A toy robot's visible torso and legs, which swing 90 degrees forward to become a car's underside. 300,000 a year. Datum in mm, robot upright: floor under the rear axle, x left, y rearward, z up.

Hip: headed 2 mm pins at y -30.5, z 16.5; free between x 15.4 and the heads at 18.2. Waist: a 2 mm pin, 27 long, at y -43, z 84.5, fixed in this part; the chest's eyes turn on it up to x ±10.3. The foot's stop, 4 wide, face at y -33.3, top at z 33, takes 0.34 N m.

A latch bar, 7.8 wide and 2 thick, front at y -36.3, slides 2.3 down on 4 mm guides at z 52.6 and 61.6, which take 50 N. A 2 x 5 tapping screw with a washer in each guide holds it on. Its 3 mm return spring stands on z 72. A sprung 0.6 wire across y -40.1, z 87.4 must rest on this part with 4.3 N. The fixed leg of its spring runs rearward at x -1.4 and presses up against this part at z 86.3.

Folded, the floor lies at y -47 and the front wheel housings at x ±21.1. The rails of the chest's slider then enter the top of this part at x ±6.4 to 8.8, from y -35.8 back and down to z 73.3. If a door is held open, so do the slider's two prongs, at x ±3.8 to 5.3, from y -40.9 back and down to z 78.3.

The front is all styling and the back all mechanism. An ABS shell open at the back suits both, with 1.3 mm walls and the armour moulded on. Side slides core the hip and waist holes.

Left solid, the belly plates would be up to 4.5 mm thick, the small breastplates at z 71 to 74 up to 4.8 and the boots' fronts up to 3.9. These visible faces would sink, and the belly would cool about (4.5 / 1.3)² = 12 times as slowly as the walls. So all three are cored from behind, which leaves faces of 1.1 to 1.8 mm, and of about 2 in front of the hip pins' heads. The latch bar's bosses run on to the belly's inner face, and their screw holes stop about 1.6 mm short of the outside. The belly's upper three plates are too low for pockets of their own and share one, so the grooves between them are only about 0.7 deep, over a floor of about 0.8. The small breastplates are too low as well and share the pocket of the plates below them.

The boots' inner walls stay 2.3 mm thick, because they are the hip eyes and carry the load of the stop. They cool about (2.3 / 1.3)² = 3 times as slowly as the other walls, so a slight sink may still show along the boots' inner edges.

The furthest forward points are the waist eyes at y -45.2, so 1.8 mm of air remains above the floor when folded. The torso is 42 mm wide and just passes between the wheel housings.

The hip eyes turn freely on the pins with 2.2 mm bores. The waist eyes grip theirs with 1.97.

The stop lies only 16 mm above the hip, so 0.34 N m means about 21 N. A crosspiece 1.3 mm thick between the legs takes it, backed by a flange just above the foot's stop. Ribs tie the boots, which carry the hip eyes, to the legs.

Two bosses guide the latch bar and take the crash. A cross-rib joins each to the shell. A small shelf at z 72 seats the spring, and a block between the waist eyes carries the wire.

The model, in FreeCAD:

```python
"""Trunk."""

import math
import FreeCAD as App
import Part
from FreeCAD import Vector

WALL = 1.3
DRAFT = 1.0
PLAY = 0.2
LEAD_IN = 0.3
PILOT_D = 1.6
BOSS_D = 4.0
PIN_BORE = 2.2
PIN_SEAT = 1.97
PIN_HEAD_D = 3.4
EYE_R = 2.2
HIP = (-30.5, 16.5)
LIFT = (-12.5, 68)
WAIST = (HIP[0] + LIFT[0], HIP[1] + LIFT[1])
HIP_EYE_X = (15.7, 18)
WAIST_INNER_X, WAIST_OUTER_X = (7.2, 10.3), (10.6, 13.5)
LINK_SWING = 60
TAIL_ARM = 5
SLIDER_TRAVEL = 2 * TAIL_ARM * math.tan(math.radians(LINK_SWING / 2))
CRANK_ANGLE, CRANK_REST_X, CRANK_REST_Y = 45, 3.3, (-40.8, -39)
CRANK_R = SLIDER_TRAVEL / 2 / math.cos(math.radians(CRANK_ANGLE))
CRANK = (WAIST[0] + CRANK_R * math.cos(math.radians(CRANK_ANGLE)), WAIST[1] + CRANK_R * math.sin(math.radians(CRANK_ANGLE)))
PRONG_X = (3.8, 5.3)
PRONG_Z = 86.6
FIN_X = 2.0
TRUNK_TOP_Z, CROTCH_Z, LEG_RIM_Y = WAIST[1] - 2.6, 45, HIP[0]
TORSO_ROWS = [(CROTCH_Z, -38.4, (10, -36.6), (15.4, -35), (17.2, -31.8)), (54, -40.6, (10, -38), (15.8, -35.2), (17.4, -31.8)),
              (62, -41.4, (10, -39), (15.2, -36.8), (17.2, -31.8)), (68.4, -41.8, (10.5, -40.4), (15.6, -38.6), (17.4, -34.5)),
              (70, -41.9, (11, -41), (19.2, -39), (20.9, -34.5)), (76.5, -42.2, (11, -41.6), (19.8, -39.4), (21, -34.5)),
              (TRUNK_TOP_Z, -42, (11, -41.2), (19.4, -38.8), (21, -34.5))]
LEG_X = (10.2, 15.6, 16.9)  # at the shin, the corner and the rim
LEG_ROWS = [(28, 6.4, -33.7, LEG_RIM_Y), (38, 5.8, -36.2, LEG_RIM_Y), (46.6, 5.2, -37.1, -31.8)]
BOOT_ROWS = [(13.4, -32.8, 21), (16.4, -34.4, 21), (28, -36.3, 21), (32, -34.8, 19.6)]
BOOT_HOLLOW = [(17.5, -33.3, 19.8), (28, -35, 19.8), (30.6, -34, 19)]  # z, front y, outer x
CROSSPIECE_X, CROSSPIECE_Y, CROSSPIECE_Z, FIN_NOTCH_Z = (5.8, 7.3), (-34.6, -33.3), (28.6, 34.8), 31.6
FLANGE_Z, BOOT_RIB_H = (33.4, 34.6), 2
BOOT_RIB = [(15.8, 22), (17.8, 22), (17.8, 31), (16.6, 32.6), (16.6, 37.6), (15.5, 37.6), (15.5, 28.6), (15.8, 28.2)]  # (x, z)
ARMOUR = [([(11, 28.8), (14.8, 28.8), (15.3, 37.2), (10.3, 37.2)], (10.3, -36.9, 37.2), 0.13, -0.27),
          ([(10.4, 38.3), (15.3, 38.3), (15.3, 40.6), (10.4, 40.6)], (10.3, -37.2, 38.3), 0.13, -0.1),
          ([(10.7, 41.6), (15.2, 41.6), (15.2, 45.6), (10.3, 45.6)], (10.3, -38, 45.6), 0.18, -0.13),
          ([(12, 46.6), (15.4, 50.8), (6.8, 50.8)], (9, -38.5, 50.6), 0.42, -0.1),
          ([(12, 48), (13.9, 50.3), (9.3, 50.3)], (9, -39, 50.6), 0.42, -0.1),
          ([(7.4, 51.6), (15, 51.6), (15.8, 54.5), (5.6, 54.5)], (5.6, -40.6, 54.5), 0.42, -0.2),
          ([(8.1, 55.8), (9.3, 55.8), (9.3, 60), (8.1, 60)], (8.7, -40, 58), 0.2, -0.12),
          *[([(x, 77), (x + 0.6, 77), (x + 0.6, 81.2), (x, 81.2)], (14.5, -42.6, 77), 0.42, 0.14) for x in (14.3, 16.2, 18.9)],
          ([(14, 61.4), (14.9, 61.4), (14.9, 66.4), (14, 66.4)], (14, -38.3, 62), 0.42, -0.27)]
STERNUM = ([(0, 71), (5.2, 66.9), (5.6, 72.4), (3.8, 75.6), (0, 72.8)], (0, -42.8, 72), 0.04, -0.02)
THIGH_BANDS, THIGH_BAND_H = [(38.3, 40.6), (41.6, 44.6)], 0.35
FLANK_GILLS_Z, FLANK_GILL_X, FLANK_GILL_FACE = (53.6, 55, 56.4), (16, 17.5), ((16, -35.6, 55), 2.0, 0)
BREASTPLATES = [([(9, 64.8), (14.4, 66.8), (13.8, 71), (6.4, 71)], (6.4, -45, 71), 0.32, -0.32),
                ([(6.6, 71.2), (13.6, 71.2), (11.6, 74), (7.6, 74)], (6.4, -44.9, 71), 0.32, 0.08),
                ([(15.6, 70.2), (19.3, 70.9), (19.6, 75.8), (14.2, 75.8)], (14.2, -43.4, 75.8), 0.5, -0.22),
                ([(4.3, 77), (12.8, 76.8), (13.2, 80), (12.2, 81.1), (4.3, 81.1)], (4.3, -45, 77), 0.28, 0.1)]
BELLY = [([(0, 45.6), (3.4, 45.6), (5.4, 51.2), (3.3, 53.4), (0, 53.4)], (0, -42.8, 53.4), 0.08, -0.38),
         ([(0, 55.8), (4.5, 55.6), (4.7, 57), (0, 59.4)], (0, -44.3, 59.4), 0.55, -0.2),
         ([(0, 60.9), (4.9, 58.4), (4.9, 62.2), (0, 65)], (0, -44.6, 61), 0.55, -0.05),
         ([(0, 66.4), (4.9, 63.6), (4.9, 66), (0, 70.2)], (0, -44.6, 66.4), 0.45, 0.08),
         # floors of the grooves between the upper three
         ([(0, 59), (4.5, 56.8), (4.5, 59), (0, 61.3)], (0, -43.7, 60.1), 0.55, -0.1),
         ([(0, 64.6), (4.7, 61.9), (4.7, 64.1), (0, 66.8)], (0, -44.1, 65.7), 0.5, 0)]
# Cores behind the belly, and behind the small breastplates; each is given by its front face, like a plate
CORES = [([(0, 46.9), (2.7, 46.9), (4.2, 51.1), (3, 52.4), (0, 52.4)], (0, -41.4, 53.4), 0.08, -0.38),
         ([(0, 56.8), (3.6, 56.7), (3.8, 59.6), (0, 61.5)], (0, -42.6, 59.4), 0.55, -0.2),
         ([(0, 61.1), (3.9, 59.1), (3.9, 65.6), (0, 68.9)], (0, -43.1, 61.1), 0.52, 0),
         ([(8.8, 69.4), (12.4, 69.4), (12.2, 71.2), (11, 72.8), (8.4, 72.8), (7.9, 71.2)], (6.4, -43.2, 71), 0.32, -0.1)]
GILLS_Z, GILL_PITCH, GILL_H, GILLS_X, GILL_ENDS_X = 56, 1.4, 0.5, 5.9, (7.2, 7.2, 7.2, 7.2, 13.4, 13.4)
GILL_FACE = ((5.6, -40.2, GILLS_Z), 0.27, -0.13)
WAIST_DOMES = [(12, -36.3, 57, 2.4), (15.1, -35.2, 58.6, 1.6)]  # x, y, z, radius
BAR_Y = (-36.3, -34.3)
BAR_X = 3.2
BAR_BOSS_Y = BAR_Y[1] + PLAY
LOOP_X = 3.9
BAR_SCREWS_Z = (52.6, 61.6)
BAR_HOLES_Y = (-40.8, -43)  # their ends, deeper than the screws need, so that the bosses are cored too
BAR_SEAT_Z = 72
CRANK_WIRE = 0.6
CRANK_COIL_R = 1.5
CRANK_COIL_X = -1.4
FAR = 150


def both(half):
    """An outline from its left half."""
    return half + [(-x, v) for x, v in reversed(half) if x]


def box(u0, u1, v0, v1):
    return [(u0, v0), (u1, v0), (u1, v1), (u0, v1)]


def span(middle, width):
    return middle - width / 2, middle + width / 2


def on(axis, at, points):
    """An outline laid across an axis: (y, z) across x, (x, z) across y, (x, y) across z."""
    return [{"x": (at, u, v), "y": (u, at, v), "z": (u, v, at)}[axis] for u, v in points]


def inset(points, by):
    """The outline with every side moved inward."""
    corners = [Vector(u, v, 0) for u, v in points]
    sides = [b - a for a, b in zip(corners, corners[1:] + corners[:1])]
    way = math.copysign(1, sum(a.cross(s).z for a, s in zip(corners, sides)))
    normals = [Vector(-s.y * way / s.Length, s.x * way / s.Length, 0) for s in sides]
    moved = [p + (a + b) * (by / (1 + a.dot(b))) for p, a, b in zip(corners, normals[-1:] + normals, normals)]
    return [(p.x, p.y) for p in moved]


def sketch(points):
    """A flat outline in space."""
    corners = [Vector(*p) for p in points]
    return Part.Wire([Part.makeLine(a, b) for a, b in zip(corners, corners[1:] + corners[:1])])


def lofted(*sections):
    return Part.makeLoft([sketch(s) for s in sections], True, True)


def pad(axis, points, start, end, draft=DRAFT):
    """An extrusion along an axis, which narrows by its draft toward its end."""
    length = abs(end - start)
    if draft:
        return lofted(on(axis, start, points), on(axis, end, inset(points, length * math.tan(math.radians(draft)))))
    return Part.Face(sketch(on(axis, start, points))).extrude(Vector(*on(axis, end - start, [(0, 0)])[0]))


def peg(axis, centre, d, start, end, draft=DRAFT):
    """A round boss or hole, d across at its start."""
    length = abs(end - start)
    base, way = Vector(*on(axis, start, [centre])[0]), Vector(*on(axis, end - start, [(0, 0)])[0])
    if draft:
        return Part.makeCone(d / 2, d / 2 - length * math.tan(math.radians(draft)), length, base, way)
    return Part.makeCylinder(d / 2, length, base, way)


def bore(axis, centre, d, mouth, end):
    """A straight hole with a lead-in at its mouth."""
    inward = math.copysign(LEAD_IN, end - mouth)
    return peg(axis, centre, d, mouth, end, 0).fuse(peg(axis, centre, d + 2 * LEAD_IN, mouth, mouth + 2 * inward, 45))


def quarter(start, corner, end):
    """The control points of a quarter ellipse that rounds a corner."""
    return [tuple(a + 0.55 * (c - a) for a, c in zip(p, corner)) for p in (start, end)]


def pair(*shapes):
    """Features of the left side, and their twins on the right."""
    left = [s for shape in shapes for s in shape.Solids]
    return left + [s.mirror(Vector(0, 0, 0), Vector(1, 0, 0)) for s in left]


def leaning(z, points, lean):
    """A section at height z on its rim, which rises toward the front by lean degrees: the draft of an end wall."""
    return [(x, y, z + (LEG_RIM_Y - y) * math.tan(math.radians(lean))) for x, y in points]


def torso_body(wall=0.0):
    sections = []
    for k, (z, middle, (x1, y1), (x2, y2), (x3, y3)) in enumerate(TORSO_ROWS):
        end = (k == 0) - (k == len(TORSO_ROWS) - 1)
        past = (0.5 + wall) / (y3 - y2)
        half = [(0, middle + wall), (x1 - wall * 0.2, y1 + wall), (x2 - wall * 0.8, y2 + wall * 0.8), (x3 + (x3 - x2) * past - wall * 1.1, y3 + 0.5 + wall)]
        sections.append(leaning(z + wall * (end + (k in (3, 4))), both(half), end * DRAFT))
    return lofted(*sections)


def leg_body(wall=0.0):
    sections = []
    for k, (z, inner, front, rim) in enumerate(LEG_ROWS):
        back = rim + 0.7 + wall
        points = [(inner + wall, back), (inner + 0.1 + wall, front + 1.7 + wall * 0.5), (LEG_X[0] + wall * 0.2, front + wall),
                  (LEG_X[1] - wall * 0.7, front + 0.9 + wall * 0.9), (LEG_X[2] - wall * 0.8, back)]
        sections.append(leaning(z + wall * (1, 0, -1.6)[k], points, DRAFT * (1 - k)))
    return lofted(*sections)


def boot_body():
    inner = HIP_EYE_X[0]
    return lofted(*(leaning(z, [(inner, LEG_RIM_Y), (inner + 0.15, y), (x - 0.25, y), (x, LEG_RIM_Y)], lean)
                    for (z, y, x), lean in zip(BOOT_ROWS, (2, 0, 0, -2))))


def boot_hollows():
    """The boot is cored from behind, and open on its outer side for the head of the hip pin."""
    inner, back = HIP_EYE_X[1], LEG_RIM_Y + 0.1
    core = lofted(*(leaning(z, [(inner, back), (inner + 0.15, y), (x - 0.15, y), (x, back)], lean)
                    for (z, y, x), lean in zip(BOOT_HOLLOW, (2, 0, -2))))
    return core, peg("x", HIP, PIN_HEAD_D + 2 * PLAY, inner, BOOT_HOLLOW[0][2] + 2.2, 0)


def bar_ways():  # notches in the end walls
    ways = (LOOP_X + PLAY, CROTCH_Z + 1), (WAIST_INNER_X[1] + PLAY, TRUNK_TOP_Z - 1)
    return [pad("y", box(-half, half, *span(z, 4)), BAR_Y[0], LEG_RIM_Y + 0.5, -DRAFT) for half, z in ways]


def prong_ways():  # room for the slider's prongs while a door is held open
    notch = box(PRONG_X[0] - 2 * PLAY, PRONG_X[1] + 2 * PLAY, TRUNK_TOP_Z - 5.2, TRUNK_TOP_Z + 1)
    return pair(pad("y", notch, WAIST[0] + PRONG_Z - WAIST[1] - PLAY, BAR_Y[1], -DRAFT))


def armour(points, at, across, upward, depth=2.6, bevel=0.2):
    """A raised plate with bevelled sides."""
    def laid(outline, back):
        return [(x, at[1] + (x - at[0]) * across + (z - at[2]) * upward + back, z) for x, z in outline]
    return lofted(laid(inset(points, -bevel * depth), depth), laid(points, 0))


def breast_pockets(wall):
    """Three of the breastplates on each side are cored from behind."""
    plates = BREASTPLATES[0], *BREASTPLATES[2:]
    return pair(*(armour(inset(points, wall), (x, y + wall, z), *falls, 3.6, 0.04) for points, (x, y, z), *falls in plates))


def plate_cores(by=0.0):
    """The pockets of the belly and the small breastplates, grown by so much into the walls round them."""
    half = pad("x", box(-FAR, FAR, 0, FAR), 0, FAR, 0)
    return pair(*(armour(inset(points, -by), (x, y - by, z), *falls, 3.6, 0.04).common(half) for points, (x, y, z), *falls in CORES))


def dome(x, y, z, r):
    """A rounded stud with a flat crown, whose skirt runs back into the torso."""
    rim, crown = (x + r, y), (x + 0.3 * r, y - r)
    corners = [Vector(*p) for p in on("z", z, [crown, (x, y - r), (x, y + 2.6), (x + r + 0.1, y + 2.6), rim])]
    curve = Part.BezierCurve()
    curve.setPoles([Vector(*p) for p in on("z", z, [rim, *quarter(rim, (x + r, y - r), crown), crown])])
    outline = Part.Wire([Part.makeLine(a, b) for a, b in zip(corners, corners[1:])] + [curve.toShape()])
    return Part.Face(outline).revolve(Vector(x, y, z), Vector(0, 1, 0), 360)


def trunk_back():
    """All that lies behind the trunk's rim."""
    rim = [(row[4][1], row[0]) for row in (TORSO_ROWS[0], *TORSO_ROWS[2:4])]
    return pad("x", [(LEG_RIM_Y, 0), (LEG_RIM_Y, LEG_ROWS[1][0]), *rim, (rim[-1][0], FAR), (0, FAR), (0, 0)], -FAR, FAR, 0)


(y, z), (low, high), root = WAIST, CROSSPIECE_Z, TRUNK_TOP_Z - WALL / 2
left_half = pad("x", box(-FAR, FAR, 0, FAR), 0, FAR, 0)
trunk = torso_body().fuse(pair(leg_body()))
# armour
trunk = trunk.fuse(pair(*(armour(*plate) for plate in ARMOUR), *(armour(*plate, 3.9, 0.14) for plate in BREASTPLATES)))
trunk = trunk.fuse(pair(*(armour(*plate, 3.6).common(left_half) for plate in BELLY)))
for k, end in enumerate(GILL_ENDS_X):
    trunk = trunk.fuse(pair(armour(box(GILLS_X, end, GILLS_Z + k * GILL_PITCH, GILLS_Z + k * GILL_PITCH + GILL_H), *GILL_FACE, 1.5)))
trunk = trunk.fuse(pair(armour(*STERNUM, 1.8).common(left_half)))
trunk = trunk.fuse(pair(*(armour(box(*FLANK_GILL_X, height, height + GILL_H), *FLANK_GILL_FACE, 1.6, 0.1) for height in FLANK_GILLS_Z)))
for band in THIGH_BANDS:
    trunk = trunk.fuse(pair(leg_body(-THIGH_BAND_H).common(pad("y", box(LEG_X[0] + 1, FAR, *band), LEG_RIM_Y, y))))
trunk = trunk.fuse(pair(*(dome(*sizes) for sizes in WAIST_DOMES)))
trunk = trunk.cut([torso_body(WALL), *pair(leg_body(WALL))])
trunk = trunk.cut(breast_pockets(WALL))
trunk = trunk.cut(plate_cores())
trunk = trunk.cut(trunk_back())
# boots with the hip eyes
trunk = trunk.fuse(pair(boot_body(), peg("x", HIP, 2 * EYE_R, *HIP_EYE_X, 0)))
trunk = trunk.cut(pair(*boot_hollows(), peg("x", HIP, PIN_BORE, HIP_EYE_X[0] - 1, HIP_EYE_X[1] + 1, 0)))
# crosspiece, which meets the foot's fin
end, notch, arm = CROSSPIECE_X[0] + 1, FIN_X + 2 * PLAY, box(*CROSSPIECE_X, low, high)
trunk = trunk.fuse(pad("y", both([(end, high), (end, low), (notch, low), (notch, FIN_NOTCH_Z)]), *CROSSPIECE_Y[::-1], 3))
trunk = trunk.fuse(pair(lofted(on("y", LEG_RIM_Y, arm), on("y", CROSSPIECE_Y[0] + 0.3, [(x - 0.2, v) for x, v in inset(arm, 0.1)]))))
# the flange behind it and the ribs from boot to leg take the shock of that stop
trunk = trunk.fuse(pad("y", box(-CROSSPIECE_X[0] - PLAY, CROSSPIECE_X[0] + PLAY, *FLANGE_Z), CROSSPIECE_Y[1], LEG_RIM_Y - PLAY))
trunk = trunk.fuse(pair(pad("y", BOOT_RIB, LEG_RIM_Y, LEG_RIM_Y + BOOT_RIB_H)))
# waist eyes
strut = [(y + 0.8, z - 1.9), (y + 1.2, z + 1.7), (y + 7, root), (y + 2.4, root)]
trunk = trunk.fuse(pair(peg("x", WAIST, 2 * EYE_R, *WAIST_OUTER_X, 0), pad("x", strut, *WAIST_OUTER_X, 0)))
trunk = trunk.cut(pair(bore("x", WAIST, PIN_SEAT, WAIST_OUTER_X[1], WAIST_OUTER_X[0])))
# rest of the crank, with a window for the fixed leg of its spring
trunk = trunk.cut(prong_ways())
trunk = trunk.fuse(pad("z", box(-CRANK_REST_X, CRANK_REST_X, *CRANK_REST_Y), CRANK[1] - CRANK_WIRE / 2, root, 0))
leg_top = z + CRANK_COIL_R + CRANK_WIRE / 2
trunk = trunk.cut(pad("y", box(*span(CRANK_COIL_X, CRANK_WIRE + 2 * PLAY), leg_top - WALL, leg_top), *CRANK_REST_Y, 0))
# way for the push bar, the seat of its spring and its bosses
trunk = trunk.cut(bar_ways())
trunk = trunk.fuse(pad("y", box(-1.4, 1.4, BAR_SEAT_Z - 1.2, BAR_SEAT_Z), BAR_Y[1] + 0.8, y + 1.8, -0.5))
inside = torso_body(WALL / 2).fuse(plate_cores(0.4))  # the bosses run on through the belly's pockets
for height, tip in zip(BAR_SCREWS_Z, BAR_HOLES_Y):
    boss = peg("y", (0, height), BOSS_D, BAR_BOSS_Y, y - WALL, -DRAFT).fuse(pad("y", box(-BAR_X, BAR_X, *span(height, 1)), BAR_Y[0], y - WALL, -0.5))
    trunk = trunk.fuse(boss.common(inside).Solids)
    trunk = trunk.cut(peg("y", (0, height), PILOT_D, BAR_BOSS_Y, tip, 0.5))

result = trunk.removeSplitter()
Part.show(result)
```
